Each large joint of a robot arm has a moulded plastic cap over its electronics. Your part seals that cap against splashes, IP54.

The joint's housing is a round barrel, 150 mm outside and 140 mm inside, cut off by a plane that slopes 19° from square. That sloping cut is the seat. The cap has a shelf parallel to it, 1.35 mm away once its six M3 screws are tight. The shelf is narrower than the seat: its inner edge lies outside the barrel's bore, by 0.7 mm at the sides and 2.5 mm at the rim's highest point. The screws sit inside the seal, on a 127 mm circle.

The cap comes off for service with the arm in any position, so the seal must not fall out or get lost. There are two such joints in each arm, which makes 1,200 seals a year.

A round barrel cut at 19° leaves an oval rim, longer by 1 / cos 19° = 1.058 in one direction. A round ring would hang off it at two sides, so the gasket is an ellipse: 158.0 × 149.4 mm outside and 149.1 × 141.0 mm inside. It lies 0.3 mm inside the barrel's outer edge and 0.5 mm outside its bore, measured across the short axis, and is at least 4.2 mm wide. Its inner edge hangs free of the cap's shelf by up to 2 mm, at the rim's highest point. There 2.4 mm of its width is squeezed, which is still enough against splashes.

The material is self-adhesive closed-cell foam. It sticks to the cap's shelf and comes away with it. At 2 mm thick it is squeezed by 0.65 mm in the 1.35 mm gap, about a third, which a plastic cap can press without bowing much between its screws.

Because it is flat, a steel-rule die cuts it in one stroke. The oval costs no more than a circle.

The model, in build123d:

```python
"""Shoulder gasket."""

import math
from types import SimpleNamespace as Sizes
from build123d import *

SEAM_SLOPE = 19  # the cap's seam rises toward the side port
GASKET = 2
SHOULDER = Sizes(
    name="Shoulder", r=75, mouth=85, port=82, neck=19, blend=(9, 6),  # barrel, side port, neck under the band
    seam=57, lip=2.4, crown=94.5, dome_r=210, dome_x=30, cap_lean=3, cap_edge=5,  # cap
    cap_r=63.5, cap_angles=(30, 90, 150, 210, 270, 330), cap_bolt=3, cap_screw=10, spot=10, web=1.6,  # its screws
    wall=5, band=2.5, mouth_r=71, ledge=10, ledge_r=57,  # casting
    spigot_r=66.5, rim=10.5, floor=6, bolt=5, seam_screws=12, seam_screw=16, screw_z=-11, pin=4, pin_length=10,  # seam
    size=32, gear_r=71, gear_bolt_r=66, gear_screw=50, drive_pin=18, teeth_r=40.5, teeth=15, races=24, brim=4,  # reducer
    ring_r=55, ring=14, ring_bolt_r=50, ring_screws=16, ring_screw=20, o_rings=(88, 120), cord=1.5,  # its output
    plate=6, case_flange=6, case_r=54, stator_r=50, stack=28, turns=6, gap_r=37.5, rotor_r=31,  # motor
    journal_r=22.5, bearing_r=29, hub_r=21, flat=1.2, bore_r=17, clip=1.75, clip_r=19.75, nose_r=19, nose_seal_r=24, waves=6,  # motor shaft
    tube_r=16, tube_wall=2.5, tail_r=15, tail_bearing_r=18.5, brake=20, brake_r=47, brake_screw=22, post_r=41, cover_r=52,  # rear end
    board_r=52, socket_r=27, grommet_r=7, slack=5, wire=3.2, axis_wire=3.2, phase=3, fet=6,  # electrics
    axis_power=("Large power socket", 19), port_power=("Large power socket", 52), motor_socket="Large motor socket",  # sockets and their angles
    rated=280, peak=433, speed=180, motor_torque=4, motor_amps=30, brake_torque=5.5, fed_by_axis=True, outlet_amps=30, fuse=None)


def cos(degrees):
    return math.cos(math.radians(degrees))


def gasket_radii(j):
    """Half axes of the gasket's inner and outer edge, which are ellipses on the sloping rim"""
    return [(r / cos(SEAM_SLOPE), r) for r in (j.r - j.wall + 0.5, j.r - 0.3)]


j = SHOULDER

inner, outer = gasket_radii(j)
with BuildPart() as gasket:
    with BuildSketch():
        Ellipse(*outer)
        Ellipse(*inner, mode=Mode.SUBTRACT)
    extrude(amount=GASKET)

result = gasket.part
```
